This is the bone between knuckle and middle joint of a prosthetic index finger, 16 mm wide. Datum: middle joint; x toward the tip, z to the finger's back; mm.
- Knuckle: 3 mm shaft at x −36, turning in bearings whose faces are at y ±5.8. Outside these faces, the bearings' housings reach 7.8 from the shaft's axis. A toothed sector on it, 6.4 wide and 12.5 in radius, sits inside this piece.
- Outer section: 10 wide tongue on a 3 mm pin; curls 102°. When straight, its heel lands at z −0.25, x −7 to −4.
- Spring at the joint: coil 4.1 wide, fixed leg 13 long at 212°.
- Link: 3 wide, from (−41, 8.1) to (−5, 4.2).
- Back cover: seam from (−28, 2.2) to (−7.5, −0.3); 1.7 mm screws at (−18.3, 7.5) and (−31, 13.2), from +y.
- Hand frame: stops the overbent finger at x −33.3, z 9.5 to 14.2, y 3.5 to 5.5.
- 20 N bends the tip back, 70 from the knuckle.
- 50 a year.

The push gives 20 x 70 = 1,400 N mm about the knuckle. The frame's stop is 12 mm above it, so a lug there takes 117 N. It is long where it is thin: 2 mm thick beside the sector, but about 16 mm along the finger at its foot. With 117 N some 10 mm up, it sees about 14 MPa, and ABS bears 35. The same lug takes the rear cover screw, and a second one the front screw.

At the knuckle, two ears of 2 mm straddle the sector and run on the shaft with 0.2 mm of play. At the middle joint, a fork with 2.7 mm ears takes the tongue. Ledges inside it stop the outer section when it is straight. The pin's bore is blind and has a notch under the pin's head, so that the pin can be levered out.

A slot holds the spring's leg, with a small screw beside it. The piece is filament-printed on its side, so bending runs along the layers.

The model, in FreeCAD:

```python
"""Index first section."""

import math
import FreeCAD as App
import Part
from FreeCAD import Vector


def polar(radius, angle, centre=(0, 0)):
    return (centre[0] + radius * math.cos(math.radians(angle)), centre[1] + radius * math.sin(math.radians(angle)))


PLAY = 0.3  # between faces that pass each other
RUN = 0.2  # on the diameter of a pivot
PRESS = 0.05  # on the diameter of a pin that is pressed in
LEAD_IN = 0.3
PILOT = 0.8  # of a tapping screw's diameter
SEAM_GROOVE = 0.7  # depth of the seams that show
FINGER_HALF = 8
TONGUE_HALF = 5
LINK_HALF = 1.5
SPRING_HALF = 2.3
INDEX_LENGTH = 36
SEAM_REAR, SEAM_FRONT = (-28, 2.2), (-7.5, -0.3)
SHELL_EDGE = [SEAM_REAR, SEAM_FRONT, (-2.6, 4, 3), (2.2, 4, 2.5), (4.6, -0.6, 2.5), (-3.6, -9, 2), (-13, -9, 20), (-24, -6.2, 8)]
JOINT_PIN = 3
PIN_HEAD = 5
JOINT_FLOOR, JOINT_SEAT = 1.3 - FINGER_HALF, FINGER_HALF - 0.5  # of the middle joint's blind bore and of its pin's head
LUG_FACE, COVER_GRIP = 5.5, 0.9
COVER_HOLES = [(-18.3, 7.5), (-31, 13.2)]
INDEX_REAR_LUG = [(-33.3, 15.7, 1.5), (-28.5, 14.8), (-17.6, 9.9), (-17.6, 0.5), (-33.3, 0.5)]
INDEX_SPRING_SCREW, SPRING_SCREW_SEAT = (-11, -4.6), -6.5
INDEX_GROOVE = [(-29, -2.2), (-23.6, -4.4), (-14.5, -6.7)]  # along the palm edge of the first section
LEDGE_X = -4.3
LEDGE_Z = SEAM_FRONT[1]
FINGER_SPRING = dict(wire=0.5, radius=2.1, fixed=(212, 13))
SECTOR_HALF = 3.2


def figure(points):
    """A closed outline of corners (x, y) or (x, y, radius)."""
    corners = []
    for i, point in enumerate(points):
        corner = Vector(point[0], point[1], 0)
        if len(point) == 2:
            corners.append((corner, None, corner))
            continue
        radius = point[2]
        before, after = points[i - 1], points[(i + 1) % len(points)]
        a = (Vector(before[0], before[1], 0) - corner).normalize()
        b = (Vector(after[0], after[1], 0) - corner).normalize()
        half = a.getAngle(b) / 2
        reach = radius / math.tan(half)
        middle = corner + (a + b).normalize() * (radius / math.sin(half) - radius)
        corners.append((corner + a * reach, middle, corner + b * reach))
    edges = []
    for i, (start, middle, end) in enumerate(corners):
        edges.append(Part.LineSegment(corners[i - 1][2], start).toShape())
        if middle is not None:
            edges.append(Part.Arc(start, middle, end).toShape())
    return Part.Face(Part.Wire(edges))


def box(x0, x1, y0, y1):
    return figure([(x0, y0), (x1, y0), (x1, y1), (x0, y1)])


def disc(radius, centre=(0, 0)):
    return Part.Face(Part.Wire(Part.makeCircle(radius, Vector(centre[0], centre[1], 0))))


def strip(width, *points):
    """A round-ended bar along the points, as one face for each stretch."""
    faces = []
    for start, end in zip(points, points[1:]):
        a, b = Vector(start[0], start[1], 0), Vector(end[0], end[1], 0)
        along = (b - a).normalize() * (width / 2)
        out = Vector(-along.y, along.x, 0)
        faces.append(Part.Face(Part.Wire([
            Part.LineSegment(a + out, b + out).toShape(),
            Part.Arc(b + out, b + along, b - out).toShape(),
            Part.LineSegment(b - out, a - out).toShape(),
            Part.Arc(a - out, a - along, a + out).toShape(),
        ])))
    return faces


def side(faces, y0, y1):
    """A side view (x, z), extruded from y0 to y1."""
    solids = [face.extrude(Vector(0, 0, abs(y1 - y0))) for face in faces]
    solid = solids[0]
    if len(solids) > 1:
        solid = solid.fuse(solids[1:]).removeSplitter()
    return solid.rotated(Vector(0, 0, 0), Vector(1, 0, 0), 90).translated(Vector(0, max(y0, y1), 0))


def cross(face, x0, x1):
    """An end view (y, z), extruded from x0 to x1."""
    solid = face.extrude(Vector(0, 0, x1 - x0))
    return solid.rotated(Vector(0, 0, 0), Vector(1, 1, 1), 120).translated(Vector(x0, 0, 0))


def bore(point, d, y0, y1, drilled=False):
    """A hole along y, with a lead-in at y0; a drilled one ends in the drill's point."""
    r, way = d / 2, math.copysign(1, y1 - y0)
    x, z = point
    axis = Vector(0, way, 0)
    lead_in = Part.makeCone(r + LEAD_IN, r, LEAD_IN, Vector(x, y0, z), axis)
    parts = [Part.makeCylinder(r, abs(y1 - y0) - LEAD_IN, Vector(x, y0 + way * LEAD_IN, z), axis)]
    if drilled:
        parts.append(Part.makeCone(r, 0, 0.3 * d, Vector(x, y1, z), axis))
    return lead_in.fuse(parts)


def seat(point, y, way, d, grip, sunk=4):
    """Clearance hole and counterbore for a pan-head tapping screw."""
    x, z = point
    hole = Part.makeCylinder(d / 2 + 0.15, grip, Vector(x, y, z), Vector(0, -way, 0))
    head = Part.makeCylinder(0.95 * d + 0.2, sunk, Vector(x, y, z), Vector(0, way, 0))
    return head.fuse(hole)


def pilot(point, y, way, d, grip, length):
    """Pilot hole for a tapping screw that first passes through grip."""
    return bore(point, round(PILOT * d, 1), y - way * grip, y - way * (length + 0.8))


def wedge(radius, start, end, centre=(0, 0)):
    """A sector of a disc."""
    a, m, b = [Vector(*polar(radius, angle, centre), 0) for angle in (start, (start + end) / 2, end)]
    c = Vector(centre[0], centre[1], 0)
    return Part.Face(Part.Wire([
        Part.Arc(a, m, b).toShape(),
        Part.LineSegment(b, c).toShape(),
        Part.LineSegment(c, a).toShape(),
    ]))


def leg_pocket(spring):
    """A slot for the fixed leg, which presses on its outer wall."""
    angle, length = spring["fixed"]
    x, y = polar(spring["radius"], angle - 90)
    slot = box(0, length + 0.6, -spring["wire"] / 2, spring["wire"] / 2 + 0.5)
    return slot.rotated(Vector(0, 0, 0), Vector(0, 0, 1), angle).translated(Vector(x, y, 0))


def middle_joint_fork(part):
    """The front of a first section: ears, room and stop ledges for the outer section, and the spring's seat."""
    room = figure([(-7.5, 6), (-7.5, -4.5), (-11.5, -9.5), (8, -9.5), (8, 6)])
    part = part.cut(side([room], -TONGUE_HALF - PLAY, TONGUE_HALF + PLAY))
    for way in (-1, 1):
        ledge = figure([(-8, LEDGE_Z), (LEDGE_X, LEDGE_Z), (LEDGE_X, -2), (-8, -4.5)])
        part = part.fuse(side([ledge], way * (SPRING_HALF + PLAY), way * (TONGUE_HALF + 1))).removeSplitter()
    part = part.cut(side([leg_pocket(FINGER_SPRING)], -SPRING_HALF, SPRING_HALF))
    part = part.cut(bore((0, 0), JOINT_PIN - PRESS, FINGER_HALF, JOINT_FLOOR, drilled=True))
    # The seat of the pin's head, and a notch through which a blade gets under it
    part = part.cut(side([disc(PIN_HEAD / 2 + RUN)], JOINT_SEAT, JOINT_SEAT + 3))
    notch = box(0, 6, -1.1, 1.1).rotated(Vector(0, 0, 0), Vector(0, 0, 1), 225)
    return part.cut(side([notch], JOINT_SEAT - 0.6, JOINT_SEAT + 3))


def cover_lug(hole):
    x, z = hole
    return strip(5, (x, z), (x, -1))


root = (-INDEX_LENGTH, 0)

part = side([figure([*SHELL_EDGE, (-31, -3, 2), (-31, 2.2)])], -FINGER_HALF, FINGER_HALF)
rims = [e for e in part.Edges if abs(abs(e.CenterOfMass.y) - FINGER_HALF) < 1e-4]
part = part.makeFillet(1, rims)
part = part.common(cross(figure([(-9, 20), (-9, -4), (-7, -8.5, 3), (-3, -9.5), (3, -9.5), (7, -8.5, 3), (9, -4), (9, 20)]), -50, 10))
part = part.cut(side([disc(8.1, root)], -9, 9))
part = part.cut(side(strip(0.9, *INDEX_GROOVE), -9, SEAM_GROOVE - FINGER_HALF))

rear = figure([(-INDEX_LENGTH, 2), (-26, 1.5), (-24, -5.5), (-INDEX_LENGTH, -4.2)])
part = part.fuse(side([disc(4.2, root), rear], -LUG_FACE, LUG_FACE)).removeSplitter()
lugs = [*cover_lug(COVER_HOLES[0]), figure(INDEX_REAR_LUG)]
part = part.fuse(side(lugs, LINK_HALF + PLAY, LUG_FACE)).removeSplitter()
part = part.cut(side([disc(12.4, root), wedge(12.9, -90, -20, root)], -SECTOR_HALF - PLAY, SECTOR_HALF + PLAY))

part = middle_joint_fork(part)
part = part.cut(bore(root, JOINT_PIN + RUN, -LUG_FACE, LUG_FACE))
for hole in COVER_HOLES:
    part = part.cut(pilot(hole, LUG_FACE + COVER_GRIP, 1, 1.7, COVER_GRIP, 4.5))
part = part.cut(seat(INDEX_SPRING_SCREW, SPRING_SCREW_SEAT, -1, 1.7, 0.1))
part = part.cut(pilot(INDEX_SPRING_SCREW, SPRING_SCREW_SEAT, -1, 1.7, 0, 4.5))

result = part.removeSplitter()
Part.show(result)
```
